- First gear after a planetary gearmotor, driving an idler in a greased, closed chamber.
- Datum: the shoulder of the motor's shaft; plus toward the shaft's end.
- Shaft: six splines to ISO 14, 6 x 16 x 20, with keys 3.93 mm wide. Shoulder 25 mm across, end at +9.8 mm.
- An M5 screw with a 25 mm washer goes on the shaft's end and must clamp the gear.
- Idler: 38 teeth, module 1.5, 20° pressure angle, axis 45 mm away, teeth from +2 to +10 mm.
- A fixed plate surrounds the shaft up to +1.5 mm; its hole is 40 mm across.
- Torque 24 N·m, peak 43, in both directions, at about 36 rpm.
- Quantity: 4,000 a year.

The 45 mm centre distance and the idler's 38 teeth leave 22 teeth here. At 24 N·m the tooth force is 24 / 0.0165 = 1,455 N. Over 8 mm of width that bends the root to 367 MPa, and to about 660 at peak. Untreated steel would not last, so it is 16MnCr5, hobbed and case-hardened to 58 HRC.

A hub 2 mm long lifts the teeth to the idler's level, 0.5 mm clear of the plate. At 26 mm across it covers the shaft's shoulder and stays below the 29.25 mm root circle, so the hob runs out freely.

The spline is broached before hardening. Its slots are 4.05 mm wide and slide over the keys, while the 16 mm bore is ground afterwards and centres the gear. About 4.6 mm of steel remains between the slots and the tooth roots. The overall length of 10 mm stands 0.2 mm past the shaft's end, so the washer clamps the gear.

CAD program (build123d, mm):

```python
"""Pinion. z = 0 is the teeth's face toward the motor, 2 mm past the shaft's shoulder; z points to the shaft's end."""

import math
from build123d import *

MODULE = 1.5
PINION_TEETH = 22
GEAR_W = 8
BACKLASH = 0.12
PINION_HUB = (26, 2)
HUB_ROOT = 0.8
SPLINES, SHAFT_D, SPLINE_D, SPLINE_W = 6, 16, 20, 4  # ISO 14, 6 x 16 x 20
HUB_SLOT_W = SPLINE_W + 0.05
EDGE = 0.5  # radius in the outer corners of the spline's slots


def gear_section(teeth):
    """Involute teeth of 20 degrees, the first on +X."""
    pitch, angle = MODULE * teeth / 2, math.radians(20)
    base, tip, root = pitch * math.cos(angle), pitch + MODULE, pitch - 1.25 * MODULE
    involute = lambda r: math.tan(a := math.acos(min(base / r, 1))) - a
    half = lambda r: (math.pi * MODULE / 2 - BACKLASH) / (2 * pitch) + involute(pitch) - involute(r)
    start = max(base, root)
    radii = [start + (tip - start) * (k / 5) ** 1.5 for k in range(6)]
    at = lambda r, a: (r * math.cos(a), r * math.sin(a))
    with BuildSketch() as section:
        with BuildLine():
            for k in range(teeth):
                middle, step = 2 * math.pi * k / teeth, 2 * math.pi / teeth
                for side in (-1, 1):
                    Spline([at(r, middle + side * half(r)) for r in radii])
                    if start > root:
                        Line(at(root, middle + side * half(start)), at(start, middle + side * half(start)))
                ThreePointArc(at(tip, middle - half(tip)), at(tip, middle), at(tip, middle + half(tip)))
                ThreePointArc(at(root, middle + half(start)), at(root, middle + step / 2), at(root, middle + step - half(start)))
        make_face()
    return section.sketch


def gear_hub(d, length):
    """Hangs under z = 0, with a radius at its root."""
    with BuildPart() as hub:
        with BuildSketch(Plane.XZ):
            with BuildLine():
                wall = Polyline((d / 2 + HUB_ROOT, 0), (0, 0), (0, -length), (d / 2, -length), (d / 2, -HUB_ROOT))
                RadiusArc(wall @ 1, wall @ 0, HUB_ROOT)
            make_face()
        revolve(axis=Axis.Z)
    return hub.part


def spline(core, tips=SPLINE_D, width=HUB_SLOT_W):
    with BuildSketch() as section:
        with PolarLocations(tips / 2, SPLINES):
            Rectangle(tips / 2, width)
        Circle(tips / 2, mode=Mode.INTERSECT)
        Circle(core / 2)
        fillet([corner for corner in section.vertices() if math.hypot(corner.X, corner.Y) > (core + tips) / 4], EDGE)
    return section.sketch


teeth, bore = gear_section(PINION_TEETH), spline(SHAFT_D)
with BuildPart() as pinion:
    extrude(teeth, amount=GEAR_W, dir=(0, 0, 1))
    add(gear_hub(*PINION_HUB))
    extrude(bore, amount=GEAR_W, both=True, mode=Mode.SUBTRACT)

result = pinion.part
```
